- Carries the valve block of a robot's gripper, just beyond the ends of two beams.
- Datum: the beams' end faces, their top, and the middle between them. Plus is inward along the beams.
- Beams: 30 mm wide, centred 110 mm to each side, with 8 mm slots on top for M6 slot nuts.
- Valve block: 72 mm long and 104 mm wide, 0.8 kg with its coils. It stands from −77 to −5 mm, on two M4 screws at −41, 45 mm to each side.
- The nearest crossing bar begins at +138 mm.
- Load: the block's weight and jerks, together 40 N; some tug from air hoses.
- 300 a year. Cardboard dust.

The block overhangs the beams, so the plate has two widths. Inward of the beams' ends it is 248 mm wide and lies on both. Outside it narrows to 120 mm, 8 mm wider than the block on each side, which saves weight where it does no good.

Four M6 screws hold it, two in each beam's slot, 33 mm apart, so that the overhang can't tip it about a single row.

4 mm of 6061-T6 is enough: 40 N on 41 mm make 1.6 Nm, which bends the 120 mm width to 5 MPa. Between the beams, whose screws are 220 mm apart, the load makes at most 2.2 Nm, which bends the 62 mm that lie on them to 13 MPa. The same 4 mm give an M4 thread more than five turns, so the block is screwed straight into the plate without nuts below. Outline and M6 holes are laser-cut, the two threads tapped, and the edges tumbled.

The part in FreeCAD (millimetres):

```python
"""Valve plate. The beams' end faces are at x = -253 and their top is z = 0; plus x is inward, and y = 0 is midway between them."""

import math
import FreeCAD as App
import Part
from FreeCAD import Vector

CLEAR = {3: 3.4, 4: 4.5, 5: 5.5, 6: 6.6, 8: 9, 10: 11, 12: 13.5, 16: 17.5}


def outline(nodes):
    """A face, counter-clockwise through rounded corners (x, y, r)."""
    corners = [Vector(x, y, 0) for x, y, _ in nodes]
    ways = [(corners[(k + 1) % len(corners)] - a).normalize() for k, a in enumerate(corners)]
    arcs = []
    for k, (corner, (_, _, r)) in enumerate(zip(corners, nodes)):
        before, after = ways[k - 1], ways[k]
        half = before.getAngle(after) / 2
        back = r * math.tan(half)
        inward = (after - before).normalize()
        arcs.append((corner - before * back, corner + inward * (r / math.cos(half) - r), corner + after * back))
    edges = []
    for k, (start, middle, end) in enumerate(arcs):
        edges.append(Part.Arc(start, middle, end).toShape())
        edges.append(Part.LineSegment(end, arcs[(k + 1) % len(arcs)][0]).toShape())
    return Part.Face(Part.Wire(edges))


def plate(face, thick, holes):
    """A flat piece on z = 0, with holes (x, y, d)."""
    part = face.extrude(Vector(0, 0, thick))
    return part.cut([Part.makeCylinder(d / 2, thick + 2, Vector(x, y, -1)) for x, y, d in holes])


BEAM_Y = 110
BRACKET_T = 4
VALVE_SCREWS = [(-294, s) for s in (-45, 45)]
VALVE_PLATE_SCREWS = [(x, s * BEAM_Y) for x in (-238, -205) for s in (-1, 1)]

result = plate(
    outline([(-335, -60, 6), (-262, -60, 6), (-252, -124, 4), (-190, -124, 4), (-190, 124, 4), (-252, 124, 4), (-262, 60, 6), (-335, 60, 6)]),
    BRACKET_T,
    [(*p, CLEAR[6]) for p in VALVE_PLATE_SCREWS] + [(*p, 4) for p in VALVE_SCREWS],
)
Part.show(result)
```
